- Holds a small solar panel on a toy boat and lets a child tilt it to the sun.
- Datum: the tilt axis, along x, at mid-width; y aft, z up with the tray level, mm.
- Panel 47 x 47 x 3, its back at z -2.5, on foam tape 0.4 thick. Solder pads at x ±8, y 11 on its back, each with a 1 mm lead going down.
- An upright stands on each side, inner face at x ±25.5. Each has a cup 9.6 across down to x 27.9, and a bore that narrows to 5.0 up to x 28.9, then opens to 5.9 until x 29.9.
- Stops in the lower half of the cup, from x 26.35, should end the tilt at 60° each way. In the upper half a sleeve 7.4 across stands round the bore, also from x 26.35.
- The tray must hold its tilt and tie the uprights together.
- 4 N push on an edge; sun and splashes.
- Yearly need: 30,000.

The panel's back height sets the floor: its top is at z -2.9, which leaves the tape its 0.4 mm and keeps the weight close to the axis. The floor is 1.6 mm ABS, moulded along z, with two ribs from ear to ear. Four lugs at the fore and aft edges locate the panel with 0.4 mm of gap, and two 7 mm holes clear the solder pads and leads.

Each ear carries a pin split by a 2.8 mm slot that opens upward, so the mould can pull it. The prongs measure 5.2 mm against the 5.0 mm bore, and that squeeze holds the tilt. Barbs of 0.25 mm snap into the wider mouth and tie the uprights in.

A key under each pin meets the stops, overlapping them by 1.3 mm. Two pads beside it, 9.4 mm across, touch the cup when the tray is pushed against a stop, and so take load off the prongs.

CAD program (build123d, mm):

```python
"""Panel tray."""

from math import radians, tan
from build123d import *

DRAFT, FINE_DRAFT = 1, 0.5
ROOT_R = 0.4  # inside corners
LEAD_IN = 0.3
PLAY = 0.2  # on the diameter of the pads in the cup, and from the pin down to the key
END_PLAY = 0.1
PINCH = 0.2  # on the diameter, twice what the moulds scatter
CATCH = 0.25  # by which a barb stands out from a split pin
RIB_T = 1
BRACKET_X = 28.7
BRACKET_W = 5.2
BRACKET_WEB = 2.4
EYE_CUP_D = 9.6
EYE_PROUD = 0.6
EYE_BORE = 5
EYE_MOUTH_DEEP = 1
EYE_CUP_SUNK = 0.4  # the cup's floor, into the web
TRAY_W, TRAY_L, TRAY_T, TRAY_R = 49.4, 50.2, 1.6, 1.5
TRAY_TOP = -2.9
LUG_X, LUG_W, LUG_H = 15, 6.5, 2.2
EAR_L, EAR_T = 12, 1.5
TRAY_BOSS_D = 6.5
TRAY_PIN_SPLIT, TRAY_HEAD_SLOPE = 2.8, 28
SPLIT_ROOT = 0.4  # the split's depth in the ear
STOP_KEY_W, STOP_GAP = TRAY_PIN_SPLIT, 0.25
JOURNAL_Y, JOURNAL_L = 3.4, 0.8  # inner face and length of the pads beside each pin
LEAD_HOLE_D = 7
TRAY_RIB_Y, TRAY_RIB_H = 4, 1.6
EAR_X = BRACKET_X - BRACKET_W / 2 - EYE_PROUD - 0.2  # outer face
STOP_KEY_X = BRACKET_X - BRACKET_WEB / 2 + EYE_CUP_SUNK - STOP_GAP  # end face
STOP_KEY_TOP = -EYE_BORE / 2 - PLAY
TRAY_PIN_X = BRACKET_X + BRACKET_WEB / 2  # end face
TRAY_CATCH_X = TRAY_PIN_X - EYE_MOUTH_DEEP + END_PLAY
PANEL_W = 47
PANEL_GAP = 0.4
PAD_X = 8
PAD_Y = 11

floor = TRAY_TOP - TRAY_T
lug = (TRAY_L - PANEL_W) / 2 - PANEL_GAP
lean, boss = floor * tan(radians(DRAFT)), TRAY_BOSS_D / 2
back, cone = EAR_X - EAR_T, 0.1
with BuildPart() as ear:
    with BuildSketch(Plane.XY.offset(floor)):
        with Locations((EAR_X + lean, 0)):
            Rectangle(EAR_T, EAR_L, align=(Align.MAX, Align.CENTER))
    with BuildSketch():
        with Locations((EAR_X, 0)):
            Rectangle(EAR_T, EAR_L + 2 * lean, align=(Align.MAX, Align.CENTER))
    loft()
    with BuildSketch():  # the boss's faces are coned for draft
        with BuildLine():
            Polyline((back + cone / 2, 0), (back + cone, boss), (EAR_X - cone, boss), (EAR_X - cone / 2, 0), close=True)
        make_face()
    revolve(axis=Axis.X)
    with BuildSketch(Plane.YZ.offset(EAR_X - EAR_T / 2)):  # the pin's halves stand wider than the eye
        SlotOverall(EYE_BORE + PINCH, EYE_BORE)
    extrude(amount=TRAY_CATCH_X - EAR_X + EAR_T / 2)
    with BuildSketch(Plane.YZ.offset(TRAY_CATCH_X)):  # barbs fore and aft, with their lead-in
        SlotOverall(EYE_BORE + PINCH + 2 * CATCH, EYE_BORE)
    extrude(amount=TRAY_PIN_X - TRAY_CATCH_X, taper=TRAY_HEAD_SLOPE)
    with BuildSketch(Plane.XY.offset(STOP_KEY_TOP)):  # the split makes two prongs, which press outward in the eye
        with Locations((EAR_X - SPLIT_ROOT, 0)):
            RectangleRounded(EAR_L, TRAY_PIN_SPLIT, ROOT_R, align=(Align.MIN, Align.CENTER))
    extrude(amount=TRAY_BOSS_D, taper=-FINE_DRAFT, mode=Mode.SUBTRACT)
    with BuildSketch(Plane.YZ.offset(EAR_X - EAR_T / 2)):  # stop key under the split
        Circle(-floor)
        with Locations((0, STOP_KEY_TOP)):
            Rectangle(STOP_KEY_W, EYE_CUP_D, align=(Align.CENTER, Align.MAX), mode=Mode.INTERSECT)
    extrude(amount=STOP_KEY_X - EAR_X + EAR_T / 2)
    with BuildSketch(Plane.YZ.offset(EAR_X - EAR_T / 2)):  # two journal pads run in the bracket's cup, and spare the prongs when the key meets a stop
        Circle((EYE_CUP_D - PLAY) / 2)
        Rectangle(EYE_CUP_D, -STOP_KEY_TOP, align=(Align.CENTER, Align.MAX), mode=Mode.INTERSECT)
        Rectangle(2 * JOURNAL_Y, EYE_CUP_D, mode=Mode.SUBTRACT)
    extrude(amount=JOURNAL_L + EAR_T / 2)
with BuildPart() as tray:
    with BuildSketch(Plane.XY.offset(floor)):
        RectangleRounded(TRAY_W, TRAY_L, TRAY_R)
    extrude(amount=TRAY_T)
    with BuildSketch(Plane.XY.offset(TRAY_TOP)):
        with GridLocations(2 * LUG_X, TRAY_L - lug, 2, 2):
            Rectangle(LUG_W, lug)
    extrude(amount=LUG_H, taper=2 * DRAFT)
    chamfer(tray.edges().group_by(Axis.Z)[-1], LEAD_IN)
    with BuildSketch(Plane.XY.offset(floor)):  # two ribs from ear to ear
        with GridLocations(0, 2 * TRAY_RIB_Y, 1, 2):
            Rectangle(TRAY_W - 2 * EAR_T, RIB_T)
    extrude(amount=-TRAY_RIB_H, taper=DRAFT)
    fillet([e for e in tray.edges(Select.LAST) if abs(e.center().Z - floor) < 0.01 and abs(e.center().Y) < 2 * TRAY_RIB_Y], ROOT_R)
    with BuildSketch(Plane.XY.offset(floor)):  # room for the solder pads and their leads
        with Locations((PAD_X, PAD_Y), (-PAD_X, PAD_Y)):
            Circle(LEAD_HOLE_D / 2)
    extrude(amount=TRAY_T, taper=-DRAFT, mode=Mode.SUBTRACT)
    with PolarLocations(0, 2):
        add(ear.part)

result = tray.part
```
